- Job: hold six rotor arms from above, at the centre of a six-rotor camera drone. A separate plate holds them from below.
- Datum: the point where the arms' centre lines meet.
- Arms: 15 mm square tubes, 60° apart, each rising outward at 7°. They begin 50 mm from the datum, so nothing but this part and that plate joins them inside that.
- Bolts: two M3 through each arm, 58 and 108 mm out along it.
- On top: a flight controller on four rubber balls at the corners of a 45 mm square about the centre. Their 7 mm necks grip a 2 mm panel.
- Load: each rotor lifts up to 23 N, 450 mm out along its arm.
- Outdoors, dry. Ten a year.

The plate must change from a level middle, where the controller stands, to six seats at 7°. Bending does this from one sheet, with no tool to pay for at ten a year. I choose 5052-H32 because it bends without cracking at a 3 mm inside radius, and 2 mm because the balls grip that.

Inside the arms' ends the two plates carry the bending as a couple, 17 mm apart. At the bend, 23 N x 403 mm / 17 mm is about 545 N. Each petal is 40 mm wide there, so the direct stress is 545 / (40 x 2), about 7 MPa. Further out less is needed, and the petal tapers to a 7.5 mm radius round the outer bolt.

The corners between petals are rounded by 2 mm. Bolt holes are 3.4 mm and the four ball holes 7 mm; the middle has an 18 mm hole. The blank is cut by laser, bent on the brake, tumbled and anodised.

The model, in CadQuery:

```python
"""Upper hub plate. The origin is the centre of its level middle's underside, 13.34 mm above the point where the arms' centre lines meet."""

import math
import cadquery as cq

PLATE = 2
M3_FREE = 3.4
DIHEDRAL = 7
ARM = 15
HUB_BOLTS = (58, 108)
HUB_BEND, HUB_BEND_R, HUB_DISC, HUB_HOLE = 47, 3, 46, 18
PETAL_ROOT, PETAL_TIP_R = 20, 7.5
STACK_XY = 22.5  # the balls' holes, on the 45 square
FLIGHT_DAMPER = dict(ball=14, neck=7, lip=10.5, lip_h=2, gap=12, wall=1)  # 0.5 N/mm each: tray and controller bounce at 30 Hz, against 75 Hz of the rotors
SLOPE = math.radians(DIHEDRAL)
HUB_FLAT = HUB_BEND - HUB_BEND_R * math.tan(SLOPE / 2)  # where the bends begin


def corners(x, y=None):
    return [(x, y or x), (-x, y or x), (-x, -(y or x)), (x, -(y or x))]


def belt(*wheels):
    """The outline that runs anticlockwise round circles (x, y, r); a negative r is a hollow corner, 0 a sharp one."""
    runs = []
    for (x0, y0, r0), (x1, y1, r1) in zip(wheels, wheels[1:] + wheels[:1]):
        a = math.atan2(y1 - y0, x1 - x0) - math.acos((r0 - r1) / math.hypot(x1 - x0, y1 - y0))
        runs.append(((x0 + r0 * math.cos(a), y0 + r0 * math.sin(a)), (x1 + r1 * math.cos(a), y1 + r1 * math.sin(a))))
    outline = cq.Workplane("XY").moveTo(*runs[0][0])
    for (_, end), (following, _) in zip(runs, runs[1:] + runs[:1]):
        outline = outline.lineTo(*end)
        if math.dist(end, following) > 1e-6:
            outline = outline.tangentArcPoint(following, relative=False)
    return outline.close()


def hub_middle(hole, places):
    middle = cq.Workplane("XY").circle(HUB_DISC).extrude(PLATE)
    bar = cq.Workplane("XY").rect(2 * HUB_FLAT, 2 * PETAL_ROOT).extrude(PLATE)
    for angle in (0, 60, 120):
        middle = middle.union(bar.rotate((0, 0, 0), (0, 0, 1), angle))
    middle = (
        middle.edges("|Z")
        .filter(lambda e: math.hypot(e.Center().x, e.Center().y) < HUB_DISC + 0.1)
        .fillet(2)
    )
    cutters = (
        cq.Workplane("XY")
        .circle(HUB_HOLE / 2)
        .pushPoints(places)
        .circle(hole / 2)
        .extrude(PLATE)
    )
    return middle.cut(cutters)


def petal(top):
    """One petal from the end of its bend outward; top is its upper face's height over the arm's centre line."""
    root = HUB_BEND / math.cos(SLOPE) + top * math.tan(SLOPE) + HUB_BEND - HUB_FLAT
    return (
        belt((0, PETAL_ROOT, 0), (0, -PETAL_ROOT, 0), (8, 10 - PETAL_ROOT, 10), (HUB_BOLTS[1] - root, 0, PETAL_TIP_R), (8, PETAL_ROOT - 10, 10))
        .pushPoints([(x - root, 0) for x in HUB_BOLTS])
        .circle(M3_FREE / 2)
        .extrude(PLATE)
    )


UPPER_HUB = (FLIGHT_DAMPER["neck"], corners(STACK_XY), ARM / 2 + PLATE)


def make_hub_plate(hole, places, top):
    bend_z = PLATE + HUB_BEND_R
    leaf = (
        petal(top)
        .translate((HUB_FLAT, 0, 0))
        .rotate((HUB_FLAT, 0, bend_z), (HUB_FLAT, -1, bend_z), DIHEDRAL)
    )
    wing = (
        cq.Workplane("YZ", origin=(HUB_FLAT, 0, 0))
        .moveTo(0, PLATE / 2)
        .rect(2 * PETAL_ROOT, PLATE)
        .revolve(DIHEDRAL, (0, bend_z), (-1, bend_z))
        .union(leaf)
    )
    plate = hub_middle(hole, places)
    for i in range(6):
        plate = plate.union(wing.rotate((0, 0, 0), (0, 0, 1), 60 * i))
    return plate


result = make_hub_plate(*UPPER_HUB)
```
